The arm of a microplate robot rides up and down this column. Origin: deck axis at bench level, y towards the column, in mm.
- Deck at z 44, head plate at z 772: each has M5 or M4 screws at (±34, 145), (0, 145), (0, 107.5); the deck has 3 mm dowels at (±20, 147).
- Rail: 15 wide, back at y 101.5, from z 77 to 771, M3 every 60.
- Carriage, belt and cable chain run within x −31 to 34, in front of y 126.
- Lift motor: right side, x 40, at y 106, z 65; pilot 32, M3 at ±16.5. Idler: M5 at z 752, adjustable.
- Screwed on: controller left, trim strips on both sides, covers behind at y 150.
- Wires cross at z 445.
- Plates must arrive within 0.5 mm, 599 from the axis; sideways push there about 1 N.
- 200 a year.

A sideways push on an outstretched arm twists the column, and a channel open in front is weak against that. The back is therefore a box of two closed cells. They enclose about 1,400 mm², for a torsion constant near 200,000 mm⁴. With the arm at the top, 1 N moves the plate 736 × 700 × 736 / (26,000 × 200,000) = 0.07 mm. With a single 4 mm back wall the column would be more than ten times softer.

Closed cells 728 mm long can be extruded but hardly milled, hence 6063-T6 profile, sawn and then machined. The section is 80 × 75 mm. Its 5 mm side walls take the M3 threads of motor and controller. The cells' rear corners are cut off, which leaves metal for the end screws.

The rail stands on a central rib. Its seat is milled flat, with a 1.5 mm shoulder that holds the rail straight. The idler's slot gives 4.5 mm of travel to tension the belt, and a 12.2 mm hole takes wires across through both cells.

The part in CadQuery (millimetres):

```python
"""Spine."""

import cadquery as cq

PILOT = 32
DECK_Z = 30.5
PLINTH = 44
SPINE_FRONT = 75
SPINE_BACK = 150
SPINE_TOP = 772
SPINE_X = 40
BAY_X = 35
BAY_BACK = 126
STRIP_X = 41.5
BAND_Z = 776
STRIP_L = BAND_Z - PLINTH - 0.5
STRIP_Z = PLINTH + STRIP_L / 2
SHOULDER = 1.5
RAIL_Y = 101.5
RAIL_Z = 77
RAIL_W = 15
RAISED = 342.5
BLOCK_Z = RAIL_Z + RAISED
BELT_Y = 106
DRIVE_Z = 65
IDLER_Z = 752
PASS_Y, CROSS_Y, PASS_Z = 115, 137, 445
CHAIN_X = -24.5
CHAIN_PITCH = 16
CHAIN_Z = BLOCK_Z - CHAIN_PITCH
UP, DOWN, AHEAD, BEHIND, LEFT, RIGHT = "XY", "YX", "XZ", "ZX", "ZY", "YZ"


def grid(way, xs, ys, zs):
    return [cq.Location(cq.Plane.named(way, (x, y, z))) for x in xs for y in ys for z in zs]


CLIP_X = SPINE_X + 1.5
CLIPS = grid(LEFT, [-CLIP_X], [92], (90, 160)) + grid(LEFT, [-CLIP_X], [120], [180]) + grid(RIGHT, [CLIP_X], [120], (270, 390))
LIGHT_CLIPS = grid(LEFT, [-CLIP_X], [95], (480, 600, 720))
PITCH = {2.5: 0.45, 3: 0.5, 4: 0.7, 5: 0.8}
# diameter, length, places
SCREWS = {
    "Spine screw": (5, 20, grid(DOWN, (-34, 0, 34), [145], [DECK_Z + 5.5]) + grid(DOWN, [0], [107.5], [DECK_Z + 5.5])),
    "Rail screw": (3, 14, grid(AHEAD, [0], [RAIL_Y - 8], range(RAIL_Z + 17, SPINE_TOP, 60))),
    "Lift servo screw": (3, 10, grid(RIGHT, [SPINE_X + 5], (BELT_Y - 16.5, BELT_Y + 16.5), (DRIVE_Z - 16.5, DRIVE_Z + 16.5))),
    "Controller screw": (3, 12, grid(LEFT, [-SPINE_X - 6 - 1.6], (120 - 22, 120 + 22), (320 - 65, 320 + 65))),
    "Tower clip screw": (3, 6, CLIPS + LIGHT_CLIPS),
    "Head screw": (4, 12, grid(UP, (-34, 0, 34), [145], [BAND_Z]) + grid(UP, [0], [107.5], [BAND_Z])),
    "Strip screw": (
        2.5,
        6,
        grid(RIGHT, [STRIP_X], [82.7], [STRIP_Z + z for z in range(-310, 300, 200)])
        + grid(LEFT, [-STRIP_X], [82.7], [STRIP_Z - z for z in range(-310, 300, 200)]),
    ),
    "Chain screw": (3, 8, grid(AHEAD, [CHAIN_X], [BAY_BACK - 2.5], (CHAIN_Z + 9.5, CHAIN_Z + 18.5))),
    "Cover screw": (4, 12, grid(BEHIND, (-14, 14), [SPINE_BACK + 3.8], range(95, SPINE_TOP, 210))),
}
SPINE_DOWELS = grid(DOWN, (-20, 20), [147], [PLINTH])


def both(half):
    """An outline from its right half."""
    return half + [(-x, y) for x, y in half[::-1]]


def blind(d, depth, core, more, places):
    """A tapped or reamed hole over its deeper drilled core."""
    end = depth + more
    hole = (
        cq.Workplane("XZ")
        .polyline([(0, 0), (d / 2, 0), (d / 2, -depth), (core / 2, -depth), (core / 2, -end), (0, -end - 0.3 * core)])
        .close()
        .revolve(360, (0, 0), (0, 1))
        .val()
    )
    return cq.Workplane("XY").newObject([hole.moved(p) for p in places])


def tap(name):
    """Threads that go two pitches past the screw's tip, drilled two more."""
    d, length, places = SCREWS[name]
    return blind(d, length + 2 * PITCH[d], d - PITCH[d], 2 * PITCH[d], places)


SPINE = both([(10, RAIL_Y - SHOULDER), (10, RAIL_Y + 11), (4, RAIL_Y + 15), (4, BAY_BACK), (BAY_X, BAY_BACK), (BAY_X, SPINE_FRONT), (SPINE_X, SPINE_FRONT), (SPINE_X, SPINE_BACK)])
CELLS = [[(side * x, y) for x, y in ((3, BAY_BACK + 4), (BAY_X, BAY_BACK + 4), (BAY_X, 138), (27, 144), (7, 144), (3, 140))] for side in (-1, 1)]  # closed against twist
SPINE_H = SPINE_TOP - PLINTH

spine = (
    cq.Workplane("XY", origin=(0, 0, PLINTH))
    .polyline(SPINE).close()
    .polyline(CELLS[0]).close()
    .polyline(CELLS[1]).close()
    .extrude(SPINE_H)
)

# the rail's seat and shoulder
spine = spine.cut(
    cq.Workplane("XY")
    .box(RAIL_W / 2 + 11, SHOULDER, SPINE_H, centered=False)
    .translate((-11, RAIL_Y - SHOULDER, PLINTH))
)

spine = spine.cut(cq.Workplane("YZ", origin=(SPINE_X, BELT_Y, DRIVE_Z)).circle((PILOT + 0.2) / 2).extrude(-6))
spine = spine.cut(cq.Workplane("YZ", origin=(SPINE_X + 1, BELT_Y, IDLER_Z)).slot2D(10, 5.5, 90).extrude(-7))  # tensions the belt
spine = spine.cut(cq.Workplane("YZ", origin=(-SPINE_X, PASS_Y, PASS_Z)).circle(14 / 2).extrude(SPINE_X - BAY_X))
spine = spine.cut(cq.Workplane("YZ", origin=(-SPINE_X, CROSS_Y, PASS_Z)).circle(12.2 / 2).extrude(2 * SPINE_X))

for name in SCREWS:
    spine = spine.cut(tap(name))
spine = spine.cut(blind(3.02, 4.5, 2.9, 0.6, SPINE_DOWELS))

result = spine
```
